A mast stands above a spinning lidar on our rover, on a plate held up by four legs. Design one of the legs. Zero is on the deck, on the lidar's axis; x runs outward, y sideways, z up.

- Deck: one M5 thread at x = 85.5, y = 15.
- Plate: 3.04 mm thick, underside at z = 126, with a slot 3.44 mm wide from x = 30.8 to 41.2. Under it sits a round disc, 54 mm across and 6.35 mm thick. Plate, disc and leg are welded.
- Lidar: 86 mm across up to z = 37, then 78 mm up to z = 87. Its base plate's corner reaches x = 70 up to z = 12.
- Outside, an antenna socket begins at x = 104.

The leg may hide at most 3° of the lidar's view. A thin antenna lead runs down it and must be secured. A pull on the mast puts up to 180 N along the leg, up or down. Outdoors. 80 a year.

To the lidar the leg should look thin, and to the mast's load deep. So it is flat sheet standing edge-on: 3.04 mm thick and 21 mm deep. With its inner edge at x = 75 it hides 2.3° and clears the base plate's corner by 5 mm.

It is laser cut from 5052, which bends and welds well. Above the lidar's window it leans inward at 38° to the plate. There a tenon 10 mm long fits the slot, and a notch takes the disc, so the three parts locate each other for welding.

The foot is folded sideways with a 4 mm inside radius. At 180 N it bends between leg and screw head: 180 x 10.3 / 32.3 mm³ = 57 MPa, under a third of yield. Its hole is 6 mm for an M5 screw, which takes up the scatter of the welded bridge.

Three 3.2 mm holes along the outer edge take cable ties.

CAD program (OpenSCAD, mm):

```openscad
// Bridge leg A.

$fn = 96;

THICK = 3.04;
THICK_R = 4;
TENON_PLAY = 0.4;
DECK_Z = 183;
BRIDGE_Z = 312;
LEG_OUT = 96;
LEG_W = 21;
LEG_KNEE_Z = 266;
LEG_SLOPE = 38;
LEG_IN = 23;
LEG_INNER_KNEE_Z = 254;
LEG_KNEE_R = [5, 10];  // inside, outside
LEG_TENON = [31, 41];
MAST_DOUBLER_D = 54;
MAST_DOUBLER_T = 6.35;
FOOT_L = 27;
FOOT_TIP = 11;
FOOT_SCREW = 15;
FOOT_HOLE = 6;  // takes up the welded bridge's scatter
TIE_HOLE = 3.2;
TIE_INSET = 5;
TIE_LOW_Z = 207;
TIE_UP = 36;
eps = 0.01;

FOOT_R = LEG_OUT - LEG_W / 2;
TIE_HOLES = [
    [LEG_OUT - TIE_INSET, TIE_LOW_Z - DECK_Z],
    [LEG_OUT - TIE_INSET, LEG_KNEE_Z - DECK_Z - TIE_INSET],
    [LEG_OUT - TIE_UP * cos(LEG_SLOPE) - TIE_INSET * sin(LEG_SLOPE),
     LEG_KNEE_Z - DECK_Z + TIE_UP * sin(LEG_SLOPE) - TIE_INSET * cos(LEG_SLOPE)]
];

top = BRIDGE_Z - THICK - DECK_Z;
knee = LEG_KNEE_Z - DECK_Z;
inner_knee = LEG_INNER_KNEE_Z - DECK_Z;
inner = LEG_OUT - LEG_W;
heel = THICK + THICK_R;

function xy(p) = [p[0], p[1]];
function unit(v) = v / norm(v);

// Points of an arc, from angle a through the angle sweep.
function arc(c, r, a, sweep) =
    let (n = ceil($fn * abs(sweep) / 360))
    [for (i = [0:n]) c + r * [cos(a + sweep * i / n), sin(a + sweep * i / n)]];

// The fillet of corner p, between its neighbours a and b.
function corner(a, p, b, r) =
    let (
        u = unit(a - p),
        v = unit(b - p),
        half = acos(u * v) / 2,
        c = p + unit(u + v) * r / sin(half),
        start = p + u * r / tan(half) - c
    )
    arc(c, r, atan2(start[1], start[0]), sign(cross(v, u)) * (180 - 2 * half));

// An outline from its corners: [x, y] or [x, y, fillet].
function rounded(points) =
    let (n = len(points))
    [for (i = [0:n - 1])
        let (p = points[i])
        each len(p) < 3
            ? [p]
            : corner(xy(points[(i + n - 1) % n]), xy(p), xy(points[(i + 1) % n]), p[2])];

module side() {
    difference() {
        union() {
            difference() {
                polygon(rounded([
                    [inner, heel],
                    [LEG_OUT, heel],
                    [LEG_OUT, knee, LEG_KNEE_R[1]],
                    [LEG_OUT - (top - knee) / tan(LEG_SLOPE), top],
                    [LEG_IN, top],
                    [LEG_IN, inner_knee + (inner - LEG_IN) * tan(LEG_SLOPE), LEG_KNEE_R[0]],
                    [inner, inner_knee, LEG_KNEE_R[0]]
                ]));
                translate([0, top])
                    square([MAST_DOUBLER_D + TENON_PLAY, 2 * MAST_DOUBLER_T], center = true);
            }
            translate([LEG_TENON[0], top - THICK])
                square([LEG_TENON[1] - LEG_TENON[0], 2 * THICK]);
        }
        for (p = TIE_HOLES)
            translate(p) circle(d = TIE_HOLE);
    }
}

// The quarter turn between leg and foot, with a short overlap into both flats.
module bend() {
    translate([inner, THICK / 2 + THICK_R, heel])
        rotate([90, 0, 90])
            linear_extrude(LEG_W)
                polygon(concat(
                    [[-heel, eps]],
                    arc([0, 0], heel, 180, 90),
                    [[eps, -heel], [eps, -THICK_R]],
                    arc([0, 0], THICK_R, 270, -90),
                    [[-THICK_R, eps]]
                ));
}

module foot() {
    start = THICK / 2 + THICK_R;
    reach = FOOT_L - start;
    translate([FOOT_R, start, 0])
        linear_extrude(THICK)
            difference() {
                polygon(rounded([
                    [LEG_W / 2, 0],
                    [LEG_W / 2, reach / 2],
                    [FOOT_TIP / 2, reach, 3],
                    [-FOOT_TIP / 2, reach, 3],
                    [-LEG_W / 2, reach / 2],
                    [-LEG_W / 2, 0]
                ]));
                translate([0, FOOT_SCREW - start]) circle(d = FOOT_HOLE);
            }
}

union() {
    rotate([90, 0, 0])
        linear_extrude(THICK, center = true)
            side();
    bend();
    foot();
}
```
